A robot's turntable swings 60 degrees to either side and must be stopped mechanically 4 degrees later. Design the block on the turntable that hits the buffer; one serves each direction, so we need 600 a year.

Datum: the swing axis and the block's flat seat under the table. The seat's centre lies on a radius of 186 mm, 78.3 degrees from the buffer at mid-swing. The table is cast aluminium, 19 mm thick there, and open from below.

The buffer is a polyurethane cylinder, 40 mm across, on the same radius and parallel to the axis. It stands between 3 and 39 mm from the seat. The base's floor lies at 39 mm, and its drum fills everything inside a radius of 161 mm. The table's rim is at 210 mm.

In a crash the buffer's pin bends at about 25 kN, which is the most the block will see. Expect paint mist.

The stop angle sets the length. At contact the block's centre is 78.3 − 64 = 14.3 degrees from the buffer's, or 186 × sin 14.3° = 46 mm. Less 20 mm of buffer, that leaves 26 mm, so the block is 52 mm long along the swing.

It is 30 mm wide, from radius 171 to 201 mm, clear of drum and rim. A height of 34 mm meets 31 of the buffer's 36 mm and stays 5 mm off the floor.

I mill it from solid C45 in two set-ups. Two M10 screws stand 28 mm apart along the swing, with their heads sunk 11 mm, and reach 17 mm into the table. The 25 kN acts about 18.5 mm from the seat and tips the block with 460 N m. The farther screw, 40 mm from the tipping edge, takes about 11 kN of that, well under its 40 kN preload. Friction holds only 2 × 40 × 0.15 = 12 kN of the blow, so the screws also work in shear.

The model, in build123d:

```python
"""Stop dog. The origin is the centre of its seat, 186 mm from the swing axis: x points outward from that axis, y lies along the swing, and z points away from the table."""

import math
from typing import NamedTuple
from build123d import *

class Screws(NamedTuple):
    """A set of screws: thread, length, what they clamp, where they stand on their face, and their washer (diameter, thickness, hole)."""
    m: int
    length: int
    grip: float
    spots: list
    kind: str = "ISO4762"
    washer: tuple = ()

    @property
    def web(self):  # what they clamp without the washer
        return self.grip - self.washer[1] if self.washer else self.grip

    @property
    def sink(self):  # diameter of the counterbore
        return self.washer[0] + 2 if self.washer else SINK[self.m]

    @property
    def thread(self):  # depth of the tapped thread
        return math.ceil(self.length - self.grip + 2 * PITCH[self.m])

    @property
    def drill(self):  # depth of the tap drill
        return math.ceil(self.thread + 2 * PITCH[self.m])


def grid(xs, ys):
    return [(x, y) for x in xs for y in ys]


PITCH = {3: 0.5, 4: 0.7, 5: 0.8, 6: 1, 8: 1.25, 10: 1.5, 12: 1.75, 16: 2}
CLEAR = {3: 3.4, 4: 4.5, 5: 5.5, 6: 6.6, 8: 9, 10: 11, 16: 18}
SINK = {3: 6.5, 4: 8, 5: 10, 6: 11, 8: 15, 10: 18, 16: 32}
DOG = (30, 52, 4)
DOG_H = 34
DOG_SCREWS = Screws(10, 40, 23, grid((0,), (-14, 14)))
DOWN = (Align.CENTER, Align.CENTER, Align.MAX)
CUT = Mode.SUBTRACT


def outline(circles, inset=0):
    """A face of arcs and tangents, counterclockwise round circles (x, y, r); a negative r is a hollow."""
    circles = [(Vector(x, y), r - inset) for x, y, r in circles]
    lines = []
    for (a, ra), (b, rb) in zip(circles, circles[1:] + circles[:1]):
        out = (b - a).normalized().rotate(Axis.Z, -math.degrees(math.acos((ra - rb) / (b - a).length)))
        lines.append(Edge.make_line(a + out * ra, b + out * rb))
    arcs = [Edge.make_tangent_arc(a @ 1, a % 1, b @ 0) for a, b in zip(lines, lines[1:] + lines[:1])]
    return Face(Wire([edge for pair in zip(lines, arcs) for edge in pair]))


def oblong(w, h, r, x=0, y=0):
    return outline([(x + u * (w / 2 - r), y + v * (h / 2 - r), r) for u, v in ((1, -1), (1, 1), (-1, 1), (-1, -1))])


def bore(plane, d, depth, spots=((0, 0),), lead=0):
    """Round holes down from a face."""
    with Locations(plane):
        with Locations(*spots):
            Cylinder(d / 2, depth, align=DOWN, mode=CUT)
            if lead:
                Cone(d / 2, d / 2 + lead, lead, align=DOWN, mode=CUT)


def cleared(plane, screws, sink=0):
    """Clearance holes up from the tapped face, and counterbores so high over the heads' seats."""
    bore(plane.offset(screws.grip), CLEAR[screws.m], screws.grip, screws.spots)
    if sink:
        bore(plane.offset(screws.web + sink), screws.sink, sink, screws.spots)


with BuildPart() as dog:
    extrude(oblong(*DOG), DOG_H)
    cleared(Plane.XY, DOG_SCREWS, sink=DOG_H)

result = dog.part
```
